Two upright plates, 92 mm apart, form the frame of a bag gripper. Each carries one bush of every shaft; the finger shafts run through both plates and stand out 104 mm beyond each. Take x from the gripper's middle and z from the tool flange's face, positive up.

- Finger shafts: x ±200, z -148, flanged bushes 28 mm outside, up to 2.5 kN each.
- Crank shafts: x ±200, z -20, the same bushes.
- Cylinder trunnions: x ±310, z -75, bushes 23 mm outside, 1 kN each.

All bushes are 21.5 mm long with their 1.5 mm flange. On top lies a deck at z -24, out to x ±140, held by M8 screws at x ±76 and ±125 and 6 mm dowels at ±103. Two shelves at the same height are screwed on at x ±262 and ±285. Within 120 mm of the middle, press bars rise to z -170. The shafts must line up between both plates within 0.05 mm. The gripper's weight counts against payload. 400 plates a year.

Weight and flatness point to aluminium 6061 plate, cut by laser. At 20 mm thick it backs the bushes over their full length, and M8 threads in its top edge keep 6 mm of metal on each side.

Alignment settles the machining. I mill the top edge in the same set-up as the bores, so that both plates hang from the deck at equal height; the dowels then fix them lengthwise.

Round bosses surround the bores: 34 mm radius at the finger shafts, 24 at the cranks and 26 at the trunnions. The crank bosses rise 28 mm above the top edge, in the gap between deck and shelves. At 2.5 kN a finger shaft's bush sees 2,500 / (25 x 20) = 5 N/mm².

Toward the middle the lower edge steps up to z -72, which saves weight and stays far above the press bars. A slot of 84 x 44 mm is cut between each pair of shafts. The outline is symmetrical, so one piece serves both sides.

CAD program (CadQuery, mm):

```python
"""Gripper side, drawn lying flat: x is the brief's x, y is the brief's z, and the thickness runs along z from 0 to 20."""

import cadquery as cq

BOTH = (-1, 1)
H7 = 0.01  # a reamed hole over its dowel or bush


def mirrored(points):
    """Points for +x, and the same again for -x."""
    return [(s * p[0], *p[1:]) for s in BOTH for p in points]


PITCH = {8: 1.25}
ADAPTER = (180, 15)
ADAPTER_RECESS = 3
DECK = (280, 300, 12)
ADAPTER_Z = ADAPTER_RECESS - ADAPTER[1]
DECK_Z = ADAPTER_Z - DECK[2]
SIDE_T, SIDE_END, SIDE_WAIST = 20, 336, (120, -72)
SHELF = (240, 132, 8)
# diameter, length, places along x, height of the heads
ADAPTER_SCREWS = (8, 45, (76,), ADAPTER_RECESS)
DECK_SCREWS = (8, 30, (125,), ADAPTER_Z)
SIDE_DOWELS = (6, 24, (103,), ADAPTER_Z)  # with the sides' milled top edges, they put the bushes in line within 0.05
SHELF_SCREWS = (8, 25, (262, 285), DECK_Z + SHELF[2])
COMB_SHAFT = (200, -148)
COMB_BOSS_R = 34
TRUNNION = (310, -75)
TRUNNION_BOSS_R = 26
SHAFT_BUSH, TRUNNION_BUSH = (25, 28, 21.5, 35, 1.5), (20, 23, 21.5, 30, 1.5)
CRANK_SHAFT = (200, -20)
CRANK_BOSS_R = 24


def edge_holes(d, depth, places, top):
    """Holes down into the plate's top edge, midway through its thickness."""
    return (
        cq.Workplane("XZ", origin=(0, top, 0))
        .pushPoints(mirrored([(x, SIDE_T / 2) for x in places]))
        .circle(d / 2)
        .extrude(depth)
    )


def tapped_holes(group):
    """Threads for these screws, four pitches beyond their tips."""
    d, length, places, z = group
    return edge_holes(d, length + 4 * PITCH[d], places, z)


def dowel_holes(group, beyond=2):
    d, length, places, z = group
    return edge_holes(d + H7, length + 2 * beyond, places, z + beyond)


def make_gripper_side():
    (sx, sz), (tx, tz), (wx, wz) = COMB_SHAFT, TRUNNION, SIDE_WAIST
    half = [
        (wx, wz),
        (sx - 0.85 * COMB_BOSS_R, sz - 0.5 * COMB_BOSS_R),
        (sx + 0.6 * COMB_BOSS_R, sz - 0.78 * COMB_BOSS_R),
        (sx + 55, tz - 25),
        (tx, tz - 25),
        (SIDE_END, tz),
        (SIDE_END, DECK_Z),
    ]
    outline = half + [(-x, z) for x, z in half[::-1]]

    profile = cq.Sketch().polygon(outline + outline[:1])
    for spot, r in ((COMB_SHAFT, COMB_BOSS_R), (CRANK_SHAFT, CRANK_BOSS_R), (TRUNNION, TRUNNION_BOSS_R)):
        profile = profile.push(mirrored([spot])).circle(r).reset()
    profile = (
        profile.clean()
        .push(mirrored([(sx, tz)]))
        .slot(84 - 44, 44, mode="s")
        .reset()
        .push(mirrored([COMB_SHAFT, CRANK_SHAFT]))
        .circle((SHAFT_BUSH[1] + H7) / 2, mode="s")
        .reset()
        .push(mirrored([TRUNNION]))
        .circle((TRUNNION_BUSH[1] + H7) / 2, mode="s")
        .reset()
    )

    plate = cq.Workplane("XY").placeSketch(profile).extrude(SIDE_T)
    for group in (ADAPTER_SCREWS, DECK_SCREWS, SHELF_SCREWS):
        plate = plate.cut(tapped_holes(group))
    return plate.cut(dowel_holes(SIDE_DOWELS))


result = make_gripper_side()
```
